Two battery packs ride side by side on top of a drone's plastic tank, and are swapped every flight. The straps over them hold them down; your part must locate them and stop them sliding fore and aft.

Datum: the point of the tank's flat bed that lies on the drone's vertical centre line, y to the rear. The bed is 156 mm wide, 150 of it flat between 6 mm corner radii, and its sides flare upward. It has two M5 threads on the centre line, at y = -122 and y = 91. Behind the rear one a lug of the tank rises 15 mm above the bed, from y = 100.5. Each pack is 73 x 195 x 76 mm and weighs 2.075 kg; the pair is centred at y = -14, on a 2 mm foam mat. Their plugs stick out at the rear, from 21 mm above the packs' underside. Fittings under the drone's belly hang 20 mm above the packs.

Allow 2 g in any direction, 41 N per pack. Weight matters, and chemicals will splash on it. We build 300 a year.

A floor with upturned ends is sheet-metal work: 2 mm 5052, laser cut, bent and lacquered, with no tooling at 300 a year.

The floor is 148 mm wide, 2 mm more than the packs and 2 less than the flat of the bed. A 22 mm tongue at each end reaches the M5 threads, clear of the packs and, by 1.5 mm, of the lug; the holes are 6.5 mm to allow for a plastic tank's tolerances.

Either side of each tongue a stop, 60 mm wide, is bent up, so each pack lies between two. They stand 199 mm apart, 2 mm clear at each end. They are 14 mm high, which is 10 above the mat: enough to catch a pack, low enough to lift it over, and well below the plugs. Even at its top edge, 41 N bends a stop with only about 14 MPa.

Sideways a plain floor has no stop: if 2 g overcomes the straps and the mat's grip, the packs slide about 10 mm before the bed's flared side catches them. So each long side has a lip bent up at its middle, 60 mm long and 14 high like the stops. The lips' inner faces are 150 mm apart, 2 mm clear of the packs on each side, and their bends start level with the packs' sides, so the mat lies flat. Outside they measure 154 mm, within the bed's 156, and the bends rise clear of its corner radii. One lip may have to hold both packs: 82 N at its top edge bends it with about 29 MPa, still little for 5052. The two lips add about 9 g.

Relief cuts beside the tongues and at the ends of the lips let the bends form cleanly. Twelve slots in the floor save about 35 g.

The model, in FreeCAD:

```python
"""Battery tray. Each pack lies between two stops, and the pair between two lips, all bent up from its floor."""

import math

import FreeCAD as App
import Part
from FreeCAD import Vector

CLEAR = {2.5: 2.7, 3: 3.4, 4: 4.5, 5: 5.5}
PLATE_T = 2
PLATE_CORNER = 6
TRAY_W = 148
TRAY_Y0 = -130
TRAY_Y1 = 99
TRAY_SCREW_YS = (-122, 91)
TRAY_EAR_W, TRAY_STOP_H, TRAY_RELIEF = 22, 14, 3
TRAY_STOP_W = (TRAY_W - TRAY_EAR_W) / 2 - TRAY_RELIEF  # also the length of a side lip
TRAY_SLOT_L = 48
TRAY_SLOT_W = 12
TRAY_SLOT_STEP = 30
PACK_W = 73
PACK_L = 195
PACK_Y = -14
SIDES = (-1, 1)


def plate(x, y, length, width):
    """A rectangle of the floor's thickness, centred on (x, y)."""
    return Part.makeBox(length, width, PLATE_T, Vector(x - length / 2, y - width / 2, 0))


def tray_slot():
    r = TRAY_SLOT_W / 2
    x = TRAY_SLOT_L / 2 - r
    outline = Part.Wire([
        Part.LineSegment(Vector(-x, -r, 0), Vector(x, -r, 0)).toShape(),
        Part.Arc(Vector(x, -r, 0), Vector(x + r, 0, 0), Vector(x, r, 0)).toShape(),
        Part.LineSegment(Vector(x, r, 0), Vector(-x, r, 0)).toShape(),
        Part.Arc(Vector(-x, r, 0), Vector(-x - r, 0, 0), Vector(-x, -r, 0)).toShape(),
    ])
    return Part.Face(outline).extrude(Vector(0, 0, PLATE_T))


def tray_floor():
    slot = tray_slot()
    cuts = []
    for sx in SIDES:
        for i in range(6):
            cuts.append(slot.translated(Vector(sx * PACK_W / 2, PACK_Y + (i - 2.5) * TRAY_SLOT_STEP, 0)))
        for sy in SIDES:
            cuts.append(plate(sx * (TRAY_EAR_W + TRAY_RELIEF) / 2, PACK_Y + sy * PACK_L / 2, TRAY_RELIEF, 2 * TRAY_RELIEF))
            # The side lips' bends start at the packs' sides, with a relief cut at each end.
            cuts.append(plate(sx * PACK_W, PACK_Y + sy * (TRAY_STOP_W + TRAY_RELIEF) / 2, 2 * TRAY_RELIEF, TRAY_RELIEF))
        cuts.append(plate(sx * (PACK_W + TRAY_RELIEF / 2), PACK_Y, TRAY_RELIEF, TRAY_STOP_W + TRAY_RELIEF))
    floor = plate(0, PACK_Y, TRAY_W, PACK_L).cut(cuts)

    ears = plate(0, (TRAY_Y0 + TRAY_Y1) / 2, TRAY_EAR_W, TRAY_Y1 - TRAY_Y0)
    ears = ears.makeFillet(PLATE_CORNER, [e for e in ears.Edges if e.BoundBox.ZLength > PLATE_T / 2])
    screws = [Part.makeCylinder((CLEAR[5] + 1) / 2, PLATE_T, Vector(0, y, 0)) for y in TRAY_SCREW_YS]
    return floor.fuse(ears).removeSplitter().cut(screws)


def tray_stop(t, width):
    x = -width / 2
    c = math.sqrt(0.5)

    def p(y, z):
        return Vector(x, y, z)

    # Both bend radii are centred on (0, 2 * t).
    side = Part.Wire([
        Part.LineSegment(p(-t, 0), p(0, 0)).toShape(),
        Part.Arc(p(0, 0), p(2 * t * c, 2 * t - 2 * t * c), p(2 * t, 2 * t)).toShape(),
        Part.LineSegment(p(2 * t, 2 * t), p(2 * t, TRAY_STOP_H)).toShape(),
        Part.LineSegment(p(2 * t, TRAY_STOP_H), p(t, TRAY_STOP_H)).toShape(),
        Part.LineSegment(p(t, TRAY_STOP_H), p(t, 2 * t)).toShape(),
        Part.Arc(p(t, 2 * t), p(t * c, 2 * t - t * c), p(0, t)).toShape(),
        Part.LineSegment(p(0, t), p(-t, t)).toShape(),
        Part.LineSegment(p(-t, t), p(-t, 0)).toShape(),
    ])
    return Part.Face(side).extrude(Vector(width, 0, 0))


def place(shape, angle, x, y):
    """Move the shape to (x, y), then turn it about the packs' centre."""
    turn = App.Placement(Vector(0, PACK_Y, 0), App.Rotation(Vector(0, 0, 1), angle))
    return shape.transformed((turn * App.Placement(Vector(x, y, 0), App.Rotation())).toMatrix())


t, width = PLATE_T, TRAY_STOP_W
stop = tray_stop(t, width)
stops = [place(stop, a, s * (TRAY_W - width) / 2, PACK_L / 2) for a in (0, 180) for s in SIDES]
stops += [place(stop, a, 0, PACK_W) for a in (90, -90)]  # the side lips

result = tray_floor().multiFuse(stops).removeSplitter()
Part.show(result)
```
